Each steered wheel of a field robot turns in a housing that hangs under the floor, in mud and spray; forty are needed a year. Measured from the floor's underside, the housing passes up through an 84.3 mm hole in the 5 mm floor and must end 22 mm above that underside, where the steering gear begins; its part above the floor also centres a ring of 84.06 mm bore. Four M6 screws come down through the floor on a 102 mm circle. Two 40 × 68 × 19 mm taper roller bearings, back to back, carry a spindle whose 124 mm flange turns with its upper face 28 mm below the floor's underside. A V-ring that grips an 80 mm seat, 9 mm wide when fitted and 93 mm across, must seal against that flange. At the ground, 460 mm down, the wheel brings up to 1.6 kN upward and 1.1 kN sideways.

The side force tilts the housing with 1.1 kN × 460 mm = 506 Nm. Over a 120 mm flange that pulls less than 3 kN on the worst M6 screw, which is modest. The threads are 14 mm deep.

Nearly everything is round, so I turn it from 6061-T6. Both bearing cups seat at 67.98 mm, a light press, against a 10 mm land between them that fixes their distance. The 84 mm neck leaves 8 mm of wall round the upper cup.

The V-ring sits in a groove in the lower face, 80 to 95 mm across. Outside the groove the housing runs on down as a skirt, 1 mm above the turning flange, so mud has to pass that gap before it meets the lip. The groove is milled after turning. The outside is painted and the seats are masked. So is the neck: the ring has only 0.06 mm of play on it, and a coat of paint would take up more than that.

CAD program (CadQuery, mm):

```python
"""Kingpin housing."""

import cadquery as cq

PITCH = {2: 0.4, 2.5: 0.45, 3: 0.5, 4: 0.7, 5: 0.8, 6: 1, 8: 1.25, 12: 1.75}  # ISO 261
LEAD_IN = 0.5
SNUG = 0.02
FLOOR_Z = 465
PLATE = 5
UNDER_Z = FLOOR_Z - PLATE
DISC_Z = 407
DISC_THICK = 15
SPINDLE_Z = DISC_Z + DISC_THICK
SPINDLE_PLATE = 10
KINGPIN_D = 120
SPINDLE_FACE = SPINDLE_Z + SPINDLE_PLATE
KINGPIN_Z, KINGPIN_TOP, KINGPIN_NECK, KINGPIN_CIRCLE = SPINDLE_FACE + 2, 482, 84, 102
STEER_BEARING = (40, 68, 19)
KINGPIN_SEAL = (80, 6, 9)
KINGPIN_GROOVE = 95
SKIRT_GAP = 1


def tap(m, depth):
    """Blind threads, with the core hole running on under them."""
    core, end = m - PITCH[m], depth + round(2.5 * PITCH[m], 1)
    return (
        cq.Workplane("XZ")
        .polyline([(0, 0), (m / 2, 0), (m / 2, -depth), (core / 2, -depth), (core / 2, -end), (0, -end - 0.3 * core)])
        .close()
        .revolve(360, (0, 0, 0), (0, 1, 0))
        .val()
    )


def make_kingpin_housing():
    """Its skirt runs close over the spindle's flange, and shields the V-ring in the groove behind it.
    Drawn in heights over the ground: the floor's underside is at z = 460."""
    seat, wide, sole, roof = STEER_BEARING[1] - SNUG, STEER_BEARING[2], SPINDLE_FACE + SKIRT_GAP, SPINDLE_FACE + KINGPIN_SEAL[2]
    base = cq.Workplane("XY", origin=(0, 0, sole))
    neck = base.circle(KINGPIN_NECK / 2).extrude(KINGPIN_TOP - sole).faces(">Z").edges().chamfer(1)
    housing = (
        base.circle(KINGPIN_D / 2)
        .extrude(UNDER_Z - sole)
        .faces("<Z or >Z")
        .edges()
        .chamfer(LEAD_IN)
        .union(neck)
    )

    # bearing seats, with a shoulder between them
    housing = (
        housing.cut(base.circle(seat / 2 - 4).extrude(KINGPIN_TOP - sole))
        .cut(base.circle(seat / 2).extrude(KINGPIN_Z + wide - sole))
        .cut(cq.Workplane("XY", origin=(0, 0, KINGPIN_TOP - wide)).circle(seat / 2).extrude(wide))
    )
    housing = housing.faces(">Z").edges(cq.selectors.RadiusNthSelector(0)).chamfer(LEAD_IN)
    housing = housing.faces("<Z").edges(cq.selectors.RadiusNthSelector(0)).chamfer(LEAD_IN)

    # V-ring groove
    housing = housing.cut(base.circle(KINGPIN_GROOVE / 2).circle(KINGPIN_SEAL[0] / 2).extrude(roof - sole))

    thread = tap(6, 14)
    threads = (
        cq.Workplane("XY", origin=(0, 0, UNDER_Z))
        .polarArray(KINGPIN_CIRCLE / 2, 45, 360, 4)
        .eachpoint(lambda place: thread.moved(place))
    )
    return housing.cut(threads)


result = make_kingpin_housing()
```
